- Purpose: carry a robot's mast and its electronics, inside a skirt of 235 mm radius.
- Datum: the robot's upright axis; x to the left, y backward, in mm.
- It rests on four posts with M6 threads at (±95, −48) and (±95, 78).
- The mast's foot is 110 mm square and centred at (0, 12), with 9 mm holes at ±40. A guest leaning on the tray puts 54 N m forward and 22 N m sideways into it.
- Main board: 140 × 104 mm, to be reached through a hatch at the back. Two driver boards, 44 × 56 mm. All three have a 3.2 mm hole at each corner, its centre 5 mm in from both edges.
- A brake resistor, 28 × 49 mm, must shed up to 25 W. Its two M3 screws stand at (10.7, 19.85) and (−10.7, −19.85) from its middle.
- A fuse holder with a 12 mm thread belongs near the battery's plug, at the left rear below.
- Cables come up at (±82, 0).
- Drips from a grille fall in front of y = −85. Weight should be low, and not in front.
- Yearly need: 150.

Aluminium suits both jobs: it is light this high up, and it spreads the resistor's heat. I use 6 mm 6061-T6, laser-cut. The holes for M3 threads are too small to laser well in this thickness, so they are left out of the cut, drilled 2.5 mm and tapped.

Leaning loads reach about 270 N at one post, 61 mm from the nearest mast bolt. Over a strip 60 mm wide that is 270 × 61 / 360 = 46 MPa, far below what the alloy bears.

The plate is a disc of 190 mm radius, cut straight at y = −66. That drops weight in front, and drips from the grille fall past the edge. The main board stands at the back, centred at y = 122, with a driver on each side at x = ±145. Their spacers screw into M3 threads in the plate, and so does the resistor, which sits flat on the metal at the right rear.

The fuse holder has a 12.3 mm hole at (112, 130). Two 32 mm holes with grommets pass the cables.

CAD program (build123d, mm):

```python
"""Top deck."""

from build123d import *

SIDES = (1, -1)  # left, right
CLEAR = {3: 3.4, 4: 4.5, 5: 5.5, 6: 6.6, 8: 9}  # clearance hole of each metric screw


def corners(x, y, centre=(0, 0)):
    return [(centre[0] + i * x, centre[1] + j * y) for i in SIDES for j in SIDES]


def pairs(*points):
    """Each point on the left, and its mirror image on the right."""
    return [(i * x, y) for x, y in points for i in SIDES]


PLATE_T = 6
TOP_R = 190
TOP_FRONT = -66
UPPER_PILLARS = pairs((95, 78), (95, -48))
FUSE_AT, FUSE_D = (112, 130), 12  # in the top deck, next to the pack's plug
GROMMET_D = 32
RISERS = pairs((82, 0))
RESISTOR_HOLES = [(i * 10.7, i * 19.85) for i in SIDES]
RESISTOR_AT = (-116, 104)  # the top deck is its heat sink
MAIN_BOARD, MAIN_AT, DRIVER_BOARD, DRIVER_X = (140, 104), (0, 122), (44, 56), 145  # by the hatch, and clear of what drips through the grille
MAIN_HOLES, DRIVER_HOLES = corners(MAIN_BOARD[0] / 2 - 5, MAIN_BOARD[1] / 2 - 5), corners(DRIVER_BOARD[0] / 2 - 5, DRIVER_BOARD[1] / 2 - 5)
BOARD_POSTS = [(MAIN_AT[0] + x, MAIN_AT[1] + y) for x, y in MAIN_HOLES] + [(i * DRIVER_X + x, y) for i in SIDES for x, y in DRIVER_HOLES]
MAST_Y = 12
FOOT_HOLES = corners(40, 40)


def circles(points, d):
    """Cuts round holes out of the open sketch."""
    with Locations(*points):
        Circle(d / 2, mode=Mode.SUBTRACT)


RESISTOR_SCREWS = [(RESISTOR_AT[0] + x, RESISTOR_AT[1] + y) for x, y in RESISTOR_HOLES]
FOOT_SCREWS = [(x, MAST_Y + y) for x, y in FOOT_HOLES]

with BuildPart() as deck:
    with BuildSketch() as outline:
        Circle(TOP_R)
        with Locations((0, TOP_FRONT)):
            Rectangle(2 * TOP_R, TOP_R, align=(Align.CENTER, Align.MAX), mode=Mode.SUBTRACT)
        fillet(outline.vertices().group_by(Axis.Y)[0], 10)
        circles([FUSE_AT], FUSE_D + 0.3)
        circles(UPPER_PILLARS, CLEAR[6])
        circles(FOOT_SCREWS, CLEAR[8])
        circles(BOARD_POSTS + RESISTOR_SCREWS, 3)
        circles(RISERS, GROMMET_D)
    extrude(amount=PLATE_T)

result = deck.part
```
